The last piece of a robot arm carries the tool. It bolts to a force sensor, and every newton from the tool has to go through that sensor.

Tool side, to ISO 9409-1-50-4-M6, which is our datum face: four M6 threads on a 50 mm circle, a rim 63 mm across, a recess of 31.5 mm, and a 6 mm pin hole on the same circle, midway between two threads.

Sensor side: its flat face, 66 mm across, lies 15.4 mm behind the datum. It has four 3.4 mm holes on a 58 mm circle, turned 22.5° from the pin hole, with M3 screws from behind. A nose 13.96 mm across, with an electrical socket, reaches forward to 6.5 mm behind the datum and centres the flange. The arm's casing, 77 mm across, ends 15.9 mm behind the datum and must not be touched.

Tools weigh up to 5 kg and load the flange with up to 10 N m, jolts included. Tools are changed often. 300 a year.

The flange is a turned disc of 6061-T6, 15.4 mm thick, so the tool face and the sensor face come out parallel. Its back is flat and touches only the sensor.

The front steps down from 77 mm, which matches the casing, to the standard's 63 mm rim. The rim and the 31.5 mm recess are both 6.5 mm deep, so the sensor's nose ends level with the recess floor, where a tool can plug in. A 14 mm bore lets the nose through with 0.04 mm of play, and so centres the flange; the screws, in their 3.4 mm holes, could not.

The M6 threads are 8.8 mm long, about one and a half diameters, which suits aluminium that sees frequent tool changes. Their holes end 3.4 mm short of the back.

Four M3 threads, 6 mm long, hold the flange from behind. The 22.5° turn keeps them clear of the M6 holes. At 10 N m the most loaded screw pulls with roughly 4 × 10 / (4 × 0.058) = 172 N.

The model, in build123d:

```python
"""Tool flange. The tool face, the brief's datum, lies at z = -49.9 and looks toward -z; the sensor's face lies at z = -34.5.
Of the joint modules' sizes below, only Small.r and Small.split shape this part."""

import math
from collections import defaultdict, namedtuple
from build123d import *

TOOL_REACH = 99.6


class Large:
    """Base, shoulder and elbow module. Origin where barrel and side port meet; output toward -z, port toward +x."""
    name = "Large"
    r, wall, waist, blend = 58, 4, 53, 4  # barrel, its wall, the port's root, the blend between them
    port, split = 74, 64  # to the port's face and to the output's face
    rim, top, crown = 43, 67, 7  # slanted rim on the axis, top of the cap, its edge radius
    cap_ribs = ()  # angles of the fine ribs on the cap's skirt
    spigot, spigot_bore, depth, band = 104, 88, 12, 1.2  # coupling and its flat ring
    screw, screws, screw_length = 4, 10, 12
    gear, gear_face, web, web_top = 110, -57, -23, -14  # size 25 hat gear on the housing's web
    spline, pitch_circle, spline_length, ring_face, hat = 85, 64, 13, -46, 3.5
    gear_circle, gear_screws, gear_phase, gear_screw_length = 102, 12, 0, 30
    output_circle, output_screws, output_screw_length, glide = 77, 16, 16, 4
    cam_press = 0.04  # the shaft is s6 in the wave generator's bore of 24 H7
    stator, stack, winding, air_gap, rotor_bore = 70, 18, 5, 51, 40
    journal, bearing, bearing_width, inner_ring = 25, 37, 7, 28.8  # 6805
    shaft_bore, tube, tube_wall = 20.5, 19.05, 2.1
    tube_journal, tube_bearing = 17, 23  # F6703
    sleeve, sleeve_top, shield_top, shield_flat = 80, 18, 25, 41
    post_circle, posts, post_width, ribs = 98, (45, 135, 225, 315), 10, (105, 165, 195, 255)
    star, brake_angle, encoder, flat_angle = 49, 90, 36, 180  # the shaft's flat looks over the low side of the rim
    clutch, clutch_force = 40, 625  # greased, friction 0.10 (0.09 to 0.13): the joint slips at 205 N m (185 to 267); its load is 119 at most, and the gear bears a blow of 284
    spring, spring_free, spring_fitted = 0.8, 2, 1.1  # disc spring: thickness and heights; it works on the level part of its curve, within 5% over 0.2 either way
    spacer, washer, star_sheet, shim = 2.3, 1.21, 1.21, (35, 0.5)  # the clutch's stack; the shim is to DIN 988
    solenoid, stem_play, bolt = (14, 10, 8.4), 0.4, (6, 13)  # the bolt runs in a guide of its own, and its stem floats in the solenoid
    circlip, circlip_groove, circlip_width, circlip_lug = 1.2, 23.9, 3, 4.4  # DIN 471
    rated, peak = 67, 150  # N m; rated is the gear's at 2000 rpm, and it bears 108 on average over a cycle
    board_gap, board_flat, plate_gap, plate_square, plate_notch = 14, 46, 10, 79, (21, 44)
    plug_x, plug_y, plug_steps, outlet_at = 36, 10, (-3.5, 6), (26, 0)
    phase_angle, phase_r, phase_plug_r = 270, 30, 44
    phase_hole, window, window_at = 14, (7, 14), (30, 3.5)  # the motor's plug, 13.1 across, passes the end shield's bush and the board's window
    wire = 2  # 1.3 mm2, ETFE


class Small:
    """Wrist module, laid out like the large one."""
    name = "Small"
    r, wall, waist, blend = 38.5, 3.5, 35, 2.5
    port, split = 50, 49.7
    rim, top, crown = 29, 52, 7
    cap_ribs = (61.5, 73.5, 174, 186, 286.5, 298.5)
    spigot, spigot_bore, depth, band = 68, 56, 9, 1
    screw, screws, screw_length = 3, 8, 8
    gear, gear_face, web, web_top = 70, -44.5, -21, -14.5  # size 14 hat gear
    spline, pitch_circle, spline_length, ring_face, hat = 50, 36, 8, -40.5, 2.5
    gear_circle, gear_screws, gear_phase, gear_screw_length = 64, 8, 22.5, 25
    output_circle, output_screws, output_screw_length, glide = 44, 8, 10, 3
    cam_press = 0.03  # r6 in 16 H7
    stator, stack, winding, air_gap, rotor_bore = 50, 14, 4, 35, 26
    journal, bearing, bearing_width, inner_ring = 17, 26, 5, 19.9  # 6803
    shaft_bore, tube, tube_wall = 13.5, 12.7, 1.2
    tube_journal, tube_bearing = 12, 18  # F6701
    sleeve, sleeve_top, shield_top, shield_flat = 58, 11, 16, 27
    post_circle, posts, post_width, ribs = 61, (67.5, 180, 292.5), 8, (135, 225)
    star, brake_angle, encoder, flat_angle = 35, 124, 26, 205
    clutch, clutch_force = 28, 85
    spring, spring_free, spring_fitted = 0.4, 1.05, 0.65
    spacer, washer, star_sheet, shim = 2, 0.76, 0.91, (24, 0.3)
    solenoid, stem_play, bolt = (14, 10, 6.6), 0.06, None  # the stem itself stops this light star
    circlip, circlip_groove, circlip_width, circlip_lug = 1, 16.2, 2.3, 3.8
    rated, peak = 7.8, 28  # 11 on average over a cycle
    board_gap, board_flat, plate_gap, plate_square, plate_notch = 12, 28, 8, 80, (16, 30)
    plug_x, plug_y, plug_steps, outlet_at = 22, 6.6, (-2.8, 3.8), None
    phase_angle, phase_r, phase_plug_r = 236, 20.5, 29.5
    phase_hole, window, window_at = 10.5, (5.5, 10), (20, -2.5)  # the motor's plug is 9.4 across
    wire = 1.4  # 0.6 mm2, ETFE


COLLAR = 2
RUNNING_GAP = 0.5
LEAD = 0.5
SHAFT_FLAT = 0.4
SHAFT_GAP = 2
BOARD = 1.6
PLATE = 3.04
CAP_GAP = 6
SOLENOID_SEAT = 1
READER = (6, 12, 4)
READER_GAP = 0.6
TOOL_CIRCLE, TOOL_RIM, TOOL_RECESS, TOOL_STEP = 50, 63, 31.5, 6.5  # ISO 9409-1-50-4-M6
TOOL_SEAM = 34
SENSOR_CIRCLES = (34, 58)
TOOL_LENGTH = TOOL_REACH - Small.split
for J in (Large, Small):
    J.mouth = -J.split + COLLAR + RUNNING_GAP
    J.stack_z = J.web_top + 1 + J.winding
    J.rear_bearing = J.stack_z + J.stack + J.winding + 1
    J.spacer_z = J.rear_bearing + J.bearing_width
    J.spring_z = (J.spacer_z + J.spacer, J.spacer_z + J.spacer + J.spring_fitted)
    J.star_z = J.spring_z[1] + J.washer
    J.shim_z = J.star_z + J.star_sheet + J.washer
    J.circlip_z = J.shim_z + J.shim[1]
    J.encoder_z = J.circlip_z + J.circlip
    J.groove_z, J.tail = (J.circlip_z - 0.1, J.encoder_z), J.journal - 0.1
    J.board_z = J.shield_top + J.board_gap
    J.ring_z = J.board_z + BOARD + 0.7
    J.power_plug, J.motor_plug = f"{J.name} harness plug", f"{J.name} motor plug"
    J.plate_z = J.board_z + BOARD + J.plate_gap
    J.cap_seat = J.plate_z + PLATE + CAP_GAP
    J.tube_z, J.tube_top = 1.2 - J.split, J.plate_z + PLATE + 1
    J.flat_x = (J.journal - 1) / 2 - SHAFT_FLAT
    J.cam_z = (J.gear_face + SHAFT_GAP, J.gear_face + J.spline_length + 4)
    J.solenoid_r, J.pin_height = J.star / 2 + 1.5 + (J.bolt[1] if J.bolt else 0), J.solenoid[2] / 2 - SOLENOID_SEAT
    J.reader_r = J.encoder / 2 + READER_GAP + READER[0] / 2
TAP_DRILL = {2: 1.6, 3: 2.5, 4: 3.3, 5: 4.2, 6: 5, 8: 6.8, 10: 8.5, 12: 10.2}
UNDER = (Align.CENTER, Align.CENTER, Align.MAX)
UP, DOWN = (0, 0, 1), (0, 0, -1)
CUT = Mode.SUBTRACT
Bore = namedtuple("Bore", "at along d depth thread sink reamed flat blind", defaults=(0, 0, False, False, False))  # thread: its length; sink: countersink diameter


def polar(r, angle, z=0):
    return (r * math.cos(math.radians(angle)), r * math.sin(math.radians(angle)), z)


def spaced(count, first=0):
    return [first + 360 * k / count for k in range(count)]


def bolt_circle(circle, angles, z, along, *size, **kind):
    return [Bore(polar(circle / 2, a, z), along, *size, **kind) for a in angles]


def mouth(bore, out=0):
    """The place at a hole's mouth, z pointing out of it."""
    return Plane(Vector(bore.at) - Vector(bore.along) * out, z_dir=-Vector(bore.along)).location


def drill(bores):
    """Cuts plain, tapped and countersunk holes into the part being built."""
    alike = defaultdict(list)
    for b in bores:
        alike[b.d, b.depth, b.thread, b.sink, b.blind].append(mouth(b))
    for (d, depth, thread, sink, blind), places in alike.items():
        with Locations(*places):
            Cylinder(d / 2, thread or depth, align=UNDER, mode=CUT)
            if 0 < thread < depth:
                Cylinder(TAP_DRILL[d] / 2, depth, align=UNDER, mode=CUT)
            if sink:
                Cone(d / 2 - 0.2, sink / 2, (sink - d) / 2 + 0.2, align=UNDER, mode=CUT)
            if blind:
                with Locations((0, 0, -depth)):
                    Cone(0.1, d / 2, 0.3 * d - 0.06, align=UNDER, mode=CUT)  # the drill's point


def chamfered(profile):
    """The corners (radius, z) of a half section; a third number chamfers that corner."""
    points = []
    for before, here, after in zip([profile[-1], *profile], profile, [*profile[1:], profile[0]]):
        for other in (before, after) if len(here) > 2 else ():
            share = here[2] / math.dist(here[:2], other[:2])
            points.append((here[0] + (other[0] - here[0]) * share, here[1] + (other[1] - here[1]) * share))
        if len(here) == 2:
            points.append(here)
    return points


def turn(profile, mode=Mode.ADD, plane=Plane.XZ):
    """Revolves a half section in the part being built."""
    with BuildSketch(plane) as half:
        Polygon(*chamfered(profile), align=None)
    revolve(half.sketch, Axis(plane.origin, plane.y_dir), mode=mode)


def tool_flange_profile():
    back, face = -TOOL_SEAM - RUNNING_GAP, -TOOL_LENGTH
    return [(TOOL_RECESS / 2, face, LEAD), (TOOL_RIM / 2, face, LEAD), (TOOL_RIM / 2, face + TOOL_STEP), (Small.r, face + TOOL_STEP, 2),
            (Small.r, back, LEAD), (7, back, LEAD), (7, face + TOOL_STEP), (TOOL_RECESS / 2, face + TOOL_STEP)]


def tool_face_holes():
    """ISO 9409-1-50-4-M6."""
    return [*bolt_circle(TOOL_CIRCLE, spaced(4, 45), -TOOL_LENGTH, UP, 6, 12, 8.8), Bore((TOOL_CIRCLE / 2, 0, -TOOL_LENGTH), UP, 6, 6, reamed=True, blind=True)]


def tool_flange_threads():
    return bolt_circle(SENSOR_CIRCLES[1], spaced(4, 22.5), -TOOL_SEAM - RUNNING_GAP, DOWN, 3, 7.6, 6)


profile = tool_flange_profile()
bores = [*tool_face_holes(), *tool_flange_threads()]

with BuildPart() as piece:
    turn(profile)
    drill(bores)

result = piece.part
```
